This is the head of a toy skimmer, which a child uses to fish things out of a pan.

- Its handle is a wire loop of 2 mm steel, to be spot welded on. The two legs end side by side, 4 mm apart between centres, and need 8 mm of flat length.
- It hangs among other utensils. From its centre line there are 35 mm free on one side and 39 mm on the other.
- It must visibly drain, with no opening of 5 mm or more that could take a fingertip.
- A pull of 90 N along the handle must not tear it.
- Washed, dropped and put in the mouth.
- 20,000 a year.

A shallow round dish with a tab suits a press. It is 1 mm stainless 304, which welds to the steel wire and does not rust.

The dish is 50 mm across, which keeps it clear of its neighbours, and 5 mm deep, shallow enough for one draw. The radii are 45 mm at the bottom and 3 mm at the rim, several times the sheet's thickness. The rim ends flat, and the tab runs on from it in the same plane: 10 mm wide and 8 mm long, so both legs lie flat for the weld. The 90 N pull acts 1.5 mm off the tab's middle and puts about 90 MPa on it.

There are 19 holes of 3.2 mm: one in the middle, 6 on a 9 mm radius and 12 on 17.5 mm. They are pierced after drawing, so they stay round. At least 5 mm of metal is left between them. Tumbling and polishing take off the sharp edges.

The part in FreeCAD (millimetres):

```python
"""Skimmer dish."""

import math
import FreeCAD as App
import Part
from FreeCAD import Vector

SHEETS = {"Skimmer dish": 1}
TAB_W = 10
TAB_L = 8
SKIMMER_R, SKIMMER_DEEP, SKIMMER_HOLE = 25, 5, 3.2
SKIMMER_HOLES = [(0, 0), *[(r * math.cos(math.tau * k / n), r * math.sin(math.tau * k / n)) for r, n in ((9, 6), (17.5, 12)) for k in range(n)]]

name = "Skimmer dish"
radius = SKIMMER_R
pierced = SKIMMER_HOLES
thickness = SHEETS[name]

# the wall's slope, and the two bends that lead into and out of it
BASE_R, BASE_BEND = 12, 45
WALL_R, RIM_BEND = SKIMMER_R - 1.5, 3
slope = math.atan2(SKIMMER_DEEP, WALL_R - BASE_R)
base_x = BASE_R - BASE_BEND * math.tan(slope / 2)
rim_x = WALL_R + RIM_BEND * math.tan(slope / 2)


def base_bend(r, angle):
    """A point (r, z) on the bend between the bottom and the wall."""
    return Vector(base_x + r * math.sin(angle), 0, BASE_BEND - SKIMMER_DEEP - r * math.cos(angle))


def rim_bend(r, angle):
    """A point (r, z) on the bend between the wall and the rim."""
    return Vector(rim_x - r * math.sin(angle), 0, -RIM_BEND + r * math.cos(angle))


def bend(point, r, start, end):
    """The arc of radius r on a bend, from one angle to another."""
    return Part.Arc(point(r, start), point(r, (start + end) / 2), point(r, end))


bottom = Vector(0, 0, -SKIMMER_DEEP)
top = Vector(0, 0, thickness - SKIMMER_DEEP)
rim_bottom = Vector(radius, 0, 0)
rim_top = Vector(radius, 0, thickness)

profile = [
    # the underside, from the middle to the rim
    Part.LineSegment(bottom, base_bend(BASE_BEND, 0)),
    bend(base_bend, BASE_BEND, 0, slope),
    Part.LineSegment(base_bend(BASE_BEND, slope), rim_bend(RIM_BEND, slope)),
    bend(rim_bend, RIM_BEND, slope, 0),
    Part.LineSegment(rim_bend(RIM_BEND, 0), rim_bottom),
    # the upper side, back to the middle
    Part.LineSegment(rim_bottom, rim_top),
    Part.LineSegment(rim_top, rim_bend(RIM_BEND + thickness, 0)),
    bend(rim_bend, RIM_BEND + thickness, 0, slope),
    Part.LineSegment(rim_bend(RIM_BEND + thickness, slope), base_bend(BASE_BEND - thickness, slope)),
    bend(base_bend, BASE_BEND - thickness, slope, 0),
    Part.LineSegment(base_bend(BASE_BEND - thickness, 0), top),
    Part.LineSegment(top, bottom),
]
wire = Part.Wire([curve.toShape() for curve in profile])
bowl = Part.Face(wire).revolve(Vector(0, 0, 0), Vector(0, 0, 1), 360)

# the tab that the wire is welded to
tab = Part.makeBox(TAB_W, 2 * TAB_L, thickness, Vector(-TAB_W / 2, radius - TAB_L, 0))
upright = [e for e in tab.Edges if abs(e.tangentAt(e.FirstParameter).z) > 0.9]
tab = tab.makeFillet(1.5, upright)
tab = tab.cut(Part.makeCylinder(radius - 0.3, thickness))

holes = [
    Part.makeCylinder(SKIMMER_HOLE / 2, 4 * SKIMMER_DEEP, Vector(x, y, -2 * SKIMMER_DEEP))
    for x, y in pierced
]

result = bowl.fuse(tab).removeSplitter().cut(holes).removeSplitter()
Part.show(result)
```
